Two shafts, 8 and 9 mm, meet end to end but may lie up to 0.4 mm out of line. Design the loose piece between their hubs that passes the torque and slides to take up the offset.

Each hub has a round recess 18.4 across; the two floors are 3.4 apart. Across each floor runs a groove 18 long, 3.5 wide and 2 deep, with R1.3 corners, and the two grooves stand at right angles. From the middle plane, the 9 mm shaft ends at 0.2 and the 8 mm one at 0.9, each on its own side, so both reach past the recess floors.

The hubs are anodised aluminium. Torque is 0.36 N m at 600 rpm, 1 N m in a stall. The shafts also move 0.3 mm endwise. Keep turning play small, as one degree is 0.014 mm of lost motion at the machine's carriage. It may be greased and may be a wear part. 5,000 a year.

It rubs on aluminium at every turn, so I choose acetal, which slides well on it and wears before the hubs do.

The body is a turned ring, 17.6 across and 3 thick. That leaves 0.4 mm all round in the recess and 0.2 at each face, enough for the endwise movement. The bore is 9.8, so the 9 mm shaft can sit 0.4 off centre without touching.

A tongue stands 2 mm out of each face, the two at right angles. They are 17.2 long, for 0.4 of slide each way, and 3.42 wide in the 3.5 groove. Both flanks are milled from one zero because their play is the drive's backlash, about 0.6 degrees a tongue.

Each flank bears on about 4.1 mm² at a radius of 5.9. That makes 30 N and 7 MPa in running, and 85 N and 21 MPa in a stall, which acetal stands.

The model, in build123d:

```python
"""Coupling disc. The tongue toward the 8 mm shaft, at -z, lies along x, the one toward the 9 mm shaft along y."""

from build123d import *

EDGE = 0.3  # broken edges and lead-ins
DRIVE_D = 9
DISC_D, DISC_T = 17.6, 3
DISC_FLOAT = 0.4
DISC_BORE = DRIVE_D + 2 * DISC_FLOAT
HUB_GROOVE = (18, 3.5, 1.3)
DISC_TONGUE_H, DISC_TONGUE_PLAY = 2, 0.08
DISC_TONGUE = (HUB_GROOVE[0] - 2 * DISC_FLOAT, HUB_GROOVE[1] - DISC_TONGUE_PLAY, HUB_GROOVE[2])


def facing_back(z=0.0):
    """The plane across the axis at z that looks toward the 8 mm shaft."""
    return Plane((0, 0, z), x_dir=(-1, 0, 0), z_dir=(0, 0, -1))


with BuildPart() as disc:
    Cylinder(DISC_D / 2, DISC_T)
    for face, turn in ((facing_back(-DISC_T / 2), 0), (Plane.XY.offset(DISC_T / 2), 90)):
        with BuildSketch(face):
            RectangleRounded(*DISC_TONGUE, rotation=turn)
        extrude(amount=DISC_TONGUE_H)
    levels = disc.edges().group_by(Axis.Z)
    chamfer(levels[0] + levels[-1], EDGE)
    Hole(DISC_BORE / 2)

result = disc.part
```
